The inner end of a drone's rotor module bolts to the middle beam here. Datum: centre of the joint face, X into the module, Z up from the deck's underside.

Beam side: two spigots at Y ±40, Z 55, each with a 19.96 mm pilot, an M6 screw and a 3 mm dowel 13 mm below; two M5 screws from the module's side at Y ±56, Z −7; an M12 cable socket at Z 20.

Module side: side plates with inner faces at Y ±36, up to Z 69, with M4 screws at X 16, Z 9, 34 and 61; a 1 mm deck with M4 screws at X 16, Y ±14; two 16 mm tubes along X at Y ±115, Z −23.

A 2 g pull-up pushes 1.4 kN into each spigot and pulls 1.4 kN on each M5 screw. Electronics behind need shelter from rain. 80 a year, light.

One milled piece keeps both spigots, the screws and the side plates true to each other, which a welded frame would not. It is 6061-T6. The 1.4 kN puts about 100 MPa in each M5 screw; how the plate bends round those screws is still to be tested.

The core is 10 mm thick, which gives the spigots' M6 screws 8 mm of thread behind their 2 mm pilots. A U-shaped rim stands 12 mm further into the module, 72 mm wide outside. The side plates and deck screw to it.

Weight comes out where load is low. The arms to the side tubes are 5 mm thick, ending in bonded 16.1 mm eyes. Pockets between the screws go down to a 1.5 mm floor rather than through, so wind and rain stay off the electronics. The two through slots lie outside the side plates. The dowel holes are a light press, and fix each spigot's angle.

The part in build123d (millimetres):

```python
"""Bulkhead."""

import math
from functools import cache
from build123d import *

MAST_X = 1000
JOINT_X = 545
SIDES = (1, -1)
CLEAR = {3: 3.4, 4: 4.5, 5: 5.5, 6: 6.6}         # clearance holes
THREAD = {3: 0.5, 4: 0.7, 5: 0.8, 6: 1, 12: 1}   # pitches; M12 is fine
LEAD_IN = 0.4
GLUE = 0.1
PRESS = 0.02
FRAME_Y = 36
PLATE_TOP = 69
WALL_BOLTS = 14
BULK_X, BULK_T, BULK_BOSS, BULK_SCREWS = JOINT_X - MAST_X, 10, 12, (9, 34, 61)
SIDE_Y = 115
SIDE_Z = -23
TUBE_D = 16
DECK_T = 1
RAIL_Y = 40
RAIL_Z = 55
LOW_Z = -7
TIE_Y = 56
SOCKET_Z = 20
SPIGOT_PILOT = (20, 2)
DOWEL_D = 3
DOWEL_R = 13
DOWEL_SEAT = DOWEL_D - PRESS
BULK_BOLT_X = BULK_X + BULK_T + BULK_BOSS / 2
X, Y, Z = Vector(1, 0, 0), Vector(0, 1, 0), Vector(0, 0, 1)


def facing(at, normal):
    """A place whose Z is the outward normal of a face."""
    return Plane(at, z_dir=normal).location


def outline(corners):
    """A face inside corners (x, y, radius)."""
    points, runs = [Vector(x, y) for x, y, _ in corners], []
    for k, (p, (_, _, r)) in enumerate(zip(points, corners)):
        back, on = (points[k - 1] - p).normalized(), (points[(k + 1) % len(points)] - p).normalized()
        half = math.radians(back.get_angle(on)) / 2
        runs.append([p + back * (r / math.tan(half)), p + (back + on).normalized() * (r / math.sin(half) - r), p + on * (r / math.tan(half))] if r else [p])
    return joined(runs)


def wrap(circles):
    """A face inside a band that is led anticlockwise round circles (x, y, radius); it passes behind those of negative radius."""
    normals = []
    for (x0, y0, r0), (x1, y1, r1) in zip(circles, circles[1:] + circles[:1]):
        normals.append(math.atan2(y1 - y0, x1 - x0) - math.acos((r0 - r1) / math.hypot(x1 - x0, y1 - y0)))
    runs = []
    for k, (x, y, r) in enumerate(circles):
        sweep = math.copysign((math.copysign(1, r) * (normals[k] - normals[k - 1])) % math.tau, r)
        runs.append([Vector(x + r * math.cos(a), y + r * math.sin(a)) for a in (normals[k - 1] + sweep * s for s in ((0, 0.5, 1) if r else (0,)))])
    return joined(runs)


def joined(runs):
    edges = [Edge.make_three_point_arc(*run) for run in runs if len(run) == 3]
    edges += [Edge.make_line(a[-1], b[0]) for a, b in zip(runs, runs[1:] + runs[:1]) if (a[-1] - b[0]).length > 1e-6]
    face = Face(Wire(edges))
    return face if face.normal_at().Z > 0 else -face


def mirrored(half):
    """Corners or circles of an outline's +x half, and then those of its mirror image."""
    return half + [(-x, y, r) for x, y, r in half[::-1] if x]


def spun(profile):
    """The solid that a profile of (radius, z) sweeps about Z."""
    return Solid.revolve(Face(Wire.make_polygon([(r, 0, z) for r, z in profile])), 360, Axis.Z)


def bore(d, depth, lead=0.0):
    """Cuts a flat-bottomed hole into the face at each present location."""
    mouth = [(d / 2 + lead, 0), (d / 2, -lead)] if lead else [(d / 2, 0)]
    add(spun([(0, 0), *mouth, (d / 2, -depth), (0, -depth)]), mode=Mode.SUBTRACT)


def tapped(d, depth):
    """Cuts a blind tapped hole, with its deeper core hole, at each present location."""
    core, floor = (d - THREAD[d]) / 2, depth + 3 * THREAD[d]
    add(spun([(0, 0), (d / 2, 0), (d / 2, -depth), (core, -depth), (core, -floor), (0, -floor - 0.6 * core)]), mode=Mode.SUBTRACT)


EYE_R = TUBE_D / 2 + 3.5


def side_eyes():
    with Locations(*[(s * SIDE_Y, SIDE_Z) for s in SIDES]):
        Circle((TUBE_D + GLUE) / 2, mode=Mode.SUBTRACT)


@cache
def make_bulkhead():
    """The module's inner end; origin in the face that meets the beam."""
    with BuildPart() as bulkhead:
        with BuildSketch(Plane.YZ):
            add(wrap(mirrored([(90, -24, -10), (SIDE_Y, SIDE_Z, EYE_R), (100, -10, 10), (76, 12, -12), (RAIL_Y, RAIL_Z, 18)])))
            side_eyes()
        extrude(amount=BULK_T / 2)
        with BuildSketch(Plane.YZ.offset(BULK_T / 2)):
            add(wrap(mirrored([(TIE_Y, LOW_Z, 6.5), (46, 10, -8), (46, 31, -8), (RAIL_Y, RAIL_Z + 1, 13)])))
        extrude(amount=BULK_T / 2)
        with BuildSketch(Plane.YZ):
            with Locations(*[(s * 49, 22) for s in SIDES]):
                SlotOverall(28, 12, rotation=90)
        extrude(amount=BULK_T, mode=Mode.SUBTRACT)
        with BuildSketch(Plane.YZ.offset(BULK_T)):
            add(outline(mirrored([(FRAME_Y, DECK_T, 0), (FRAME_Y, PLATE_TOP, 0), (21, PLATE_TOP, 0), (21, 9, 4.5)])))
        extrude(amount=BULK_BOSS)
        with BuildSketch(Plane.YZ.offset(1.5)):      # the pockets' floor keeps the wind and rain from the flight board
            with Locations((0, 49)):
                RectangleRounded(41, 32, 6)
            with Locations((0, 47.5)):
                RectangleRounded(56, 17, 4.5)
            with Locations(*[(s * 20.5, 21.5) for s in SIDES]):
                RectangleRounded(19, 15, 4.5)
        extrude(amount=BULK_T + BULK_BOSS, mode=Mode.SUBTRACT)
        with Locations(*[facing((0, s * RAIL_Y, RAIL_Z), -X) for s in SIDES]):
            bore(*SPIGOT_PILOT, LEAD_IN)
            bore(6, BULK_T)
        with Locations(*[facing((0, s * RAIL_Y, RAIL_Z - DOWEL_R), -X) for s in SIDES]):
            bore(DOWEL_SEAT, BULK_T)
        with Locations(*[facing((0, s * TIE_Y, LOW_Z), -X) for s in SIDES]):
            bore(CLEAR[5], BULK_T)
        with Locations(facing((0, 0, SOCKET_Z), -X)):
            bore(12, BULK_T)
        with Locations(*[facing((BULK_BOLT_X - BULK_X, s * FRAME_Y, z), Y * s) for s in SIDES for z in BULK_SCREWS]):
            tapped(4, 10)
        with Locations(*[facing((BULK_BOLT_X - BULK_X, s * WALL_BOLTS, DECK_T), -Z) for s in SIDES]):
            bore(4, 12)
    return bulkhead.part


result = make_bulkhead()
```
